Four wheels carry a 1 t push trolley along an I-beam's lower flange, flat or tapered up to 14%, and steer it by the flange's edges. Each bears 2,452 N, a quarter more at proof, and the whole trolley must roll with a push of 200 N. Depths count inboard from the side plate: a sealed bearing, 42 mm across and 13 mm wide, starts at 14 mm; a bore circlip (groove 44.5 x 1.85 mm) holds it on the plate's side, and a cover 41 mm across and 1 mm thick lies against its other face. The fixed axle has a weld bead 34 mm across and 5 mm high at the plate, ends at 33.5 mm, and takes a circlip 22 mm across from the front. A lug stands 48 mm from the axle's centre, and on the narrowest beam the web is 40 mm from the plate. The yearly need is 16,000, for dusty workshops.

Push force sets the tread. With a rolling arm of 0.5 mm, a 65 mm tread needs 9,810 x 0.5/32.5 = 151 N for the trolley.

The wheel is drop forged in C45 and turned, since cutting it from 92 mm bar would waste over half the steel. The tread is induction hardened against wear. It is cylindrical for about 8 mm and then curves away on a 28 mm radius, so a 14% taper touches the crown 26 mm from the plate and not an edge.

The steering flange is 92 mm across, 2 mm clear of the lug, and its face slopes back 2.5 mm towards the rim. The back stands 3 mm off the plate, and its 42.2 mm bore clears the weld and guides the bearing in.

The bearing presses into a 41.98 mm seat, because its outer ring turns with the wheel. A shoulder at 28 mm stops the cover and takes side thrust. The 35 mm mouth gives pliers access to the axle's circlip.

The part in CadQuery (millimetres):

```python
"""Wheel."""

import cadquery as cq

TREAD_D, FLANGE_D, FACE_D = 65, 92, 58
WHEEL_BACK, FLANGE_RIM, FLANGE_ROOT, CROWN_FROM, WHEEL_FACE = 3, 10.5, 13, 22, 35.5
WHEEL_EDGE_R = 1.5
MOUTH_D = 35
CHAMFER = 0.5
BEARING_D = 42
BEARING_W = 13
BEARING_AT = 14  # its balls run between the load lines of flat and tapered beams
WHEEL_SEAT_D = BEARING_D - 0.02
LEAD_D, SEAT_R = BEARING_D + 0.2, 0.5  # the bore that guides it to its seat, and the seat's corner
COVER_T = 1
GROOVE_PLAY = 0.1
CLIP_AT = BEARING_AT + BEARING_W
SHOULDER_AT = CLIP_AT + COVER_T
BORE_T, BORE_GROOVE = 1.75, 44.5
BORE_CLIP_AT = BEARING_AT - BORE_T - GROOVE_PLAY


def wheel_section():
    """Half the wheel's section, without its circlip groove: x is the radius, y the depth."""
    outline = (
        cq.Workplane("XY")
        .polyline([(FACE_D / 2, WHEEL_FACE), (MOUTH_D / 2, WHEEL_FACE), (MOUTH_D / 2, SHOULDER_AT), (WHEEL_SEAT_D / 2, SHOULDER_AT),
                   (WHEEL_SEAT_D / 2, BORE_CLIP_AT), (LEAD_D / 2, BORE_CLIP_AT), (LEAD_D / 2, WHEEL_BACK), (FLANGE_D / 2, WHEEL_BACK),
                   (FLANGE_D / 2, FLANGE_RIM), (TREAD_D / 2, FLANGE_ROOT)])
        .lineTo(TREAD_D / 2, CROWN_FROM)
        .tangentArcPoint((FACE_D / 2, WHEEL_FACE), relative=False)  # crown, for tapered beam flanges
        .close()
    )
    return (
        cq.Sketch()
        .face(outline.val())
        .vertices()
        .filter(lambda v: v.Center().x > BORE_GROOVE / 2 and abs(v.Center().y - CROWN_FROM) > 0.1)
        .fillet(WHEEL_EDGE_R)
        .reset()
        .vertices(cq.selectors.NearestToPointSelector((WHEEL_SEAT_D / 2, SHOULDER_AT, 0)))
        .fillet(SEAT_R)
        .reset()
        .vertices(cq.selectors.NearestToPointSelector((MOUTH_D / 2, WHEEL_FACE, 0)))
        .chamfer(CHAMFER)
        .reset()
        .vertices(cq.selectors.NearestToPointSelector((LEAD_D / 2, WHEEL_BACK, 0)))
        .chamfer(CHAMFER)
        .reset()
    )


groove = (
    cq.Workplane("XY", origin=(0, 0, BORE_CLIP_AT))
    .circle(BORE_GROOVE / 2)
    .extrude(BORE_T + GROOVE_PLAY)
)

wheel = (
    cq.Workplane("XZ")
    .placeSketch(wheel_section())
    .revolve(360, (0, 0, 0), (0, 1, 0))
    .cut(groove)
)

result = wheel
```
